Hips and knees of our toy robot should click from pose to pose and then hold about 0.25 N m. Design the spring that does it: one part for all four joints, 240,000 a year.

It surrounds a spindle of 12.8 mm. The spindle has three pairs of opposite flutes, 22.5 degrees apart, each 0.3 deep and 1.3 in radius. The middle pair lies on a line square to the keyway. Round the spindle is a pocket of 18.6 mm bore and 6.2 length, with a keyway 2.6 wide that is open outward beyond the pocket. The spindle is pushed in from one end at assembly, from either side. Children will click it thousands of times, and it stays in one pose for months.

A closed ring with two opposite noses needs no separate spring, and the noses balance each other on the spindle. Acetal suits it: it springs, slides well and moulds cheaply in such numbers.

The noses have a radius of 1.2 and sit 0.15 into the flutes' floors as preload, so there is no rattle. To climb out, each moves 0.45. The ring, 17.4 outside with a wall of 1.3 and a width of 6, then presses with about 34 N, and bends at roughly 50 MPa. That is high for acetal, but brief. At rest it is a third of that, which limits creep.

The pocket leaves 0.6 all round, enough for the ring to go oval. A key 2.4 wide stops it turning but lets it float, so both noses press alike. It stands midway between them. Cones at both ends of the noses let the spindle in from either side. The 0.25 N m has to be tested.

The part in build123d (millimetres):

```python
"""Detent ring."""

import math
from functools import cache
from build123d import *

LEAD_IN = 0.3
FLUTED_D = 12.8
FLUTE_DEPTH = 0.3
NOSE_R, NOSE_PRELOAD = 1.2, 0.15
DETENT_D = 17.4
DETENT_WALL = 1.3
DETENT_WIDTH = 6
DETENT_KEY = 2.4


def spot(axis, u, v, h):
    """The point at h along an axis, with u and v on the other two."""
    return Vector({"x": (h, u, v), "y": (u, h, v), "z": (u, v, h)}[axis])


def oblong(u0, u1, v0, v1, r=0):
    return [(u0, v0, r), (u1, v0, r), (u1, v1, r), (u0, v1, r)]


def outline(axis, corners, h, inset=0):
    """A closed wire at h through corners (u, v, radius), anticlockwise, drawn in by inset."""
    points, ends = [Vector(u, v) for u, v, _ in corners], []
    for k, (p, (_, _, r)) in enumerate(zip(points, corners)):
        a, b = (p - points[k - 1]).normalized(), (points[(k + 1) % len(points)] - p).normalized()
        turn = math.atan2(a.cross(b).Z, a.dot(b))
        inward = Vector(-a.Y - b.Y, a.X + b.X).normalized()
        p += inward * (inset / math.cos(turn / 2))
        r = math.copysign(max(r - inset * math.copysign(1, turn), 0.2), turn) if r else 0
        reach = r * math.tan(turn / 2)
        ends.append([spot(axis, q.X, q.Y, h) for q in (p - a * reach, p + inward * (r / math.cos(turn / 2) - r), p + b * reach)])
    edges = []
    for this, following in zip(ends, ends[1:] + ends[:1]):
        if (this[0] - this[2]).length > 1e-6:
            edges.append(Edge.make_three_point_arc(*this))
        if (this[2] - following[0]).length > 1e-6:
            edges.append(Edge.make_line(this[2], following[0]))
    return Wire(edges)


def stack(axis, corners, layers):
    """One outline lofted through layers (h, inset)."""
    return Solid.make_loft([outline(axis, corners, h, inset) for h, inset in layers], ruled=True)


def turned(axis, u, v, profile):
    """A profile of (radius, h) revolved about a line along the axis."""
    face = Face(Wire.make_polygon([spot(axis, u + r, v, h) for r, h in profile]))
    return Solid.revolve(face, 360, Axis(spot(axis, u, v, 0), spot(axis, 0, 0, 1)))


def cut(*tools):
    add(list(tools), mode=Mode.SUBTRACT)


@cache
def make_detent_ring():
    """It floats on its key, so that both noses press alike, and springs oval as they climb out of the flutes"""
    with BuildPart() as part:
        with BuildSketch():
            Circle(DETENT_D / 2)
            Circle(DETENT_D / 2 - DETENT_WALL, mode=Mode.SUBTRACT)
            with PolarLocations(FLUTED_D / 2 - FLUTE_DEPTH - NOSE_PRELOAD + NOSE_R, 2):
                Circle(NOSE_R)
        extrude(amount=DETENT_WIDTH)
        key = oblong(-DETENT_KEY / 2, DETENT_KEY / 2, DETENT_D / 2 - 0.9, DETENT_D / 2 + 1.8)
        add(stack("z", key, [(0, LEAD_IN), (LEAD_IN, 0), (DETENT_WIDTH - LEAD_IN, 0), (DETENT_WIDTH, LEAD_IN)]))
        lead_in = turned("z", 0, 0, [(0, 0), (FLUTED_D / 2 + 0.1, 0), (FLUTED_D / 2 - 0.7, 1), (0, 1)])      # on the noses, at both ends
        cut(lead_in, lead_in.mirror(Plane.XY.offset(DETENT_WIDTH / 2)))
    return part.part


result = make_detent_ring()
```
